- One-way clutch in a toy's spring motor: it slips while the key winds and drives the main wheel afterwards.
- Datum: a 6 mm shoulder on the winding shaft, against which this part lies. Beyond it the shaft is 4.3 mm square with 0.65 mm corners.
- The main wheel's near face is 0.8 mm from the shoulder, and the wheel is 0.6 mm thick.
- The wheel has eight windows, 45° apart, from 4.4 to 7.2 mm out from the axis and 2.0 mm long. Their driven walls lie 3.18 mm ahead of the radius line.
- Room: 9.0 mm radius. The mainspring's edge lies 0.4 mm behind the shoulder's face.
- It drives with up to 74 N mm.
- Three turns per winding make 24 clicks; 500 windings.
- Winding should stay light: the clutch may add 30 N mm.
- Yearly need: 50,000.

Pawls, springs and carrier become one piece here: a 0.3 mm spring-steel disc with two curved tongues cut out of it. With eight windows, two opposite tongues always engage together, and the load stays balanced at 74/(2 × 5.4) = 6.9 N each.

Each tongue is 1.4 mm wide and runs 55° round at 5.4 mm radius. Its last 2.8 mm is bent up 22°, which puts the driving corner about 0.36 mm into the wheel, over half its thickness.

While winding, each end is pressed down 0.64 mm. Taken as a straight beam 8.5 mm long, a tongue needs about 2 N for that and sees about 820 MPa. Strip tempered to 1,400 MPa bears it, and can still be blanked and bent without hardening afterwards. Where its end begins to rise, a pressed tongue dips about 0.3 mm behind the disc, which leaves 0.1 mm to the mainspring.

The disc is 17.6 mm across, which leaves a rim of about 1 mm outside the cuts. Its square hole is 0.05 mm over the shaft.

The model, in OpenSCAD:

```openscad
// Ratchet disc. Two tongues with raised ends drop into the main wheel's windows.

$fn = 180;
eps = 0.01;

PLAY = 0.1;  // the square hole is half of this over the shaft

RATCHET_SQUARE = 4.3;
SQUARE_R = 0.65;
RATCHET_T = 0.3;
RATCHET_R = 8.8;
TONGUE_R = 5.4;
TONGUE_B = 1.4;
TONGUE_ARC = 55;
TONGUE_CUT = 0.6;

// a pawl's driving corner stands in the middle of the wheel's thickness
PAWL_L = 2.8;
PAWL_RISE = 22;
PAWL_BEND_R = 1.2;

pawl_mean_r = PAWL_BEND_R + RATCHET_T / 2;
pawl_run = pawl_mean_r * PAWL_RISE * PI / 180 + PAWL_L;
wide = TONGUE_B + 2 * TONGUE_CUT;

function polar(radius, angle) = radius * [cos(angle), sin(angle)];

function reverse(points) = [for (i = [len(points) - 1 : -1 : 0]) points[i]];

// One side of a strip: an arc about the origin, with straight ends along its tangents.
function strip_side(radius, from, to, lead, tail) =
    let (n = ceil($fn * (to - from) / 360))
    concat(
        lead > 0 ? [polar(radius, from) - polar(lead, from + 90)] : [],
        [for (i = [0 : n]) polar(radius, from + (to - from) * i / n)],
        tail > 0 ? [polar(radius, to) + polar(tail, to + 90)] : []
    );

// Edge view of a bent strip, its bend centred on the origin.
module strip(radius, from, to, thick, lead = 0, tail = 0) {
    polygon(concat(
        strip_side(radius + thick / 2, from, to, lead, tail),
        reverse(strip_side(radius - thick / 2, from, to, lead, tail))
    ));
}

module square_hole() {
    r = SQUARE_R - PLAY;
    offset(r = r)
        square(RATCHET_SQUARE + PLAY / 2 - 2 * r, center = true);
}

module disc_profile() {
    difference() {
        circle(RATCHET_R);
        square_hole();
        for (a = [0, 180])
            rotate(a)
                strip(TONGUE_R, -TONGUE_ARC, 0, wide, tail = pawl_run + TONGUE_CUT);
    }
    for (a = [0, 180])
        rotate(a)
            strip(TONGUE_R, -TONGUE_ARC, 0, TONGUE_B, lead = eps);
}

module pawl() {
    translate([TONGUE_R, 0, RATCHET_T / 2])
        rotate([90, 0, 90])
            linear_extrude(height = TONGUE_B, center = true)
                translate([0, pawl_mean_r])
                    strip(pawl_mean_r, -90, PAWL_RISE - 90, RATCHET_T, lead = eps, tail = PAWL_L);
}

union() {
    linear_extrude(height = RATCHET_T)
        disc_profile();
    for (a = [0, 180])
        rotate(a)
            pawl();
}
```
